- Softens heel strike inside a prosthetic foot: it sits between the metal leaf and the foam sole, which is moulded round it afterwards.
- Datum: the leaf's flat underside, and the back of the heel.
- Two 4 mm holes in the leaf, 38 mm from the back of the heel and 14 mm either side of the centre line, can locate it.
- The sole's outer surface lies 35 mm below the leaf and needs some covering foam above it.
- The leaf's underside is 52 mm wide over the cushion. Its rounded back end lies 19 mm from the back of the heel and has a sharp lower edge. A bolt boss, with the fillet at its root, begins 52.5 mm from the back of the heel.
- Peak 1,350 N, centred about 32 mm from the back of the heel, once per step.
- Yearly need: 3,000.

The heel should give several millimetres and then firm up, so the cushion is a soft foam of about 30 Shore A, softer than the body round it. It is poured into an open cavity and closed with a lid that forms the pegs.

In plan it is 36 × 42 mm, from 14 to 50 mm, which centres it under the load and leaves 2.5 mm to the bolt boss. It is 28 mm deep at the back, so 7 mm of sole foam remains beneath. Toward the front the underside rises at 20° to a depth of 21 mm. The large rear corner radii follow the round of a heel. The cushion reaches 5 mm behind the leaf, where only body foam backs it, and the leaf's sharp lower edge would work into the soft foam at every step. Starting the cushion ahead of that edge would take it off the load's centre and leave the edge to cut the body foam instead. So I ask the leaf's designer to round the lower edge 2 mm, all round the leaf's back end; no cushion should be bonded to a leaf without it. The cushion's top stays flat, and the body foam fills the gap under the round.

Two pegs, 3.9 mm across and 3 mm high, drop into the leaf's holes and keep it in place while it is bonded and foamed over. The walls have 5° of draft and the lower edges are rounded 3 mm. I expect 6 to 12 mm of squeeze, to be tested.

CAD program (CadQuery, mm):

```python
"""Heel cushion. x runs forward from the back of the heel and z upward; the leaf's flat underside lies at z = 45."""

import math
import cadquery as cq

SEAT_Z = 54
SEAT_H = 3
PEG_D, PEG_H, PEG_PLAY, PEG_X, PEG_Y = 4, 3, 0.1, 38, 14  # the cushion's pegs enter two holes in the blade
BLADE_T = 6
BLADE_Z = SEAT_Z - SEAT_H - BLADE_T
CUSHION_X, CUSHION_HALF_W, CUSHION_H, CUSHION_DRAFT = (14, 50), 21, (28, 21), 5
LEAD_IN = 0.4
PEG_PLACES = [(PEG_X, side * PEG_Y) for side in (-1, 1)]


def tan(degrees):
    return math.tan(math.radians(degrees))


def heel_wedge():
    back, front = CUSHION_X
    plan = (
        cq.Sketch()
        .rect(front - back, 2 * CUSHION_HALF_W)
        .vertices("<X")
        .fillet(CUSHION_HALF_W - 2)
        .reset()
        .vertices(">X")
        .fillet(5)
        .reset()
    )
    slope_z = BLADE_Z - CUSHION_H[1]
    low_z = slope_z - (front - back) * tan(20)
    below_slope = (
        cq.Workplane("XZ")
        .polyline([(front, slope_z), (back, low_z), (front, low_z)])
        .close()
        .extrude(CUSHION_HALF_W, both=True)
    )
    return (
        cq.Workplane("XY", origin=((back + front) / 2, 0, BLADE_Z))
        .placeSketch(plan)
        .extrude(-CUSHION_H[0], taper=CUSHION_DRAFT)
        .cut(below_slope)
        .edges()
        .filter(lambda e: e.BoundingBox().zmax < BLADE_Z - 1)
        .fillet(3)
    )


pegs = (
    cq.Workplane("XY", origin=(0, 0, BLADE_Z))
    .pushPoints(PEG_PLACES)
    .circle((PEG_D - PEG_PLAY) / 2)
    .extrude(PEG_H)
)

result = heel_wedge().union(pegs).edges(">Z").chamfer(LEAD_IN)
```
